Two thin 6707 ball bearings (35 × 44 × 5 mm) share a 43.99 mm seat, 14.5 mm deep, and carry the hollow wrist of a hand controller. This ring keeps their outer rings apart so that together they fill the seat's depth. It must not touch the inner rings, which are 37.8 mm across and turn with the wrist, or the shields, which reach out to 38.3 mm. It stands still. Besides the light axial force that holds the bearings in, it passes the pull of the wrist's tendons, up to about 250 N, from the front bearing to the rear one; four are needed a year.

The two bearings use 10 of the 14.5 mm, so the ring is 4.5 mm long. That length puts the bearings' centres 9.5 mm apart instead of 5, which nearly halves the force that a tilting load puts on them.

It is turned from aluminium bar, with both faces square, since they set the bearings parallel. Outside it measures 43.9 mm, a loose fit that slides into the seat after the first bearing without scraping it.

The bore is 41 mm. It leaves a wall of 1.45 mm that bears on the outer rings only, and clears the shields by 1.35 mm all round. The tendons' 250 N, on faces of 166 mm², press it with only 1.5 N/mm², which aluminium bears easily. The outer edges are chamfered by 0.2 mm, to ease the ring into the seat and keep burrs off its faces.

The model, in CadQuery:

```python
"""Roll spacer."""

import cadquery as cq

BEARINGS = {"6902": (15, 19.2, 28, 7), "688": (8, 10.6, 16, 5), "6707": (35, 37.8, 44, 5), "F695": (5, 7.6, 13, 4), "F625": (5, 8, 16, 5), "MR95": (5, 6.2, 9, 3)}
NOSE_PLATE = 16
NOSE_LEDGE = (41.5, 1.5)


def ring(bore, outside, length, edge=0.2):
    return (
        cq.Workplane("XY")
        .circle(outside / 2)
        .extrude(length)
        .edges("%CIRCLE")
        .chamfer(edge)
        .faces(">Z")
        .workplane()
        .hole(bore)
    )


ROLL_SEAT = NOSE_PLATE - NOSE_LEDGE[1]

spacer = ring(NOSE_LEDGE[0] - 0.5, BEARINGS["6707"][2] - 0.1, ROLL_SEAT - 2 * BEARINGS["6707"][3])

result = spacer
```
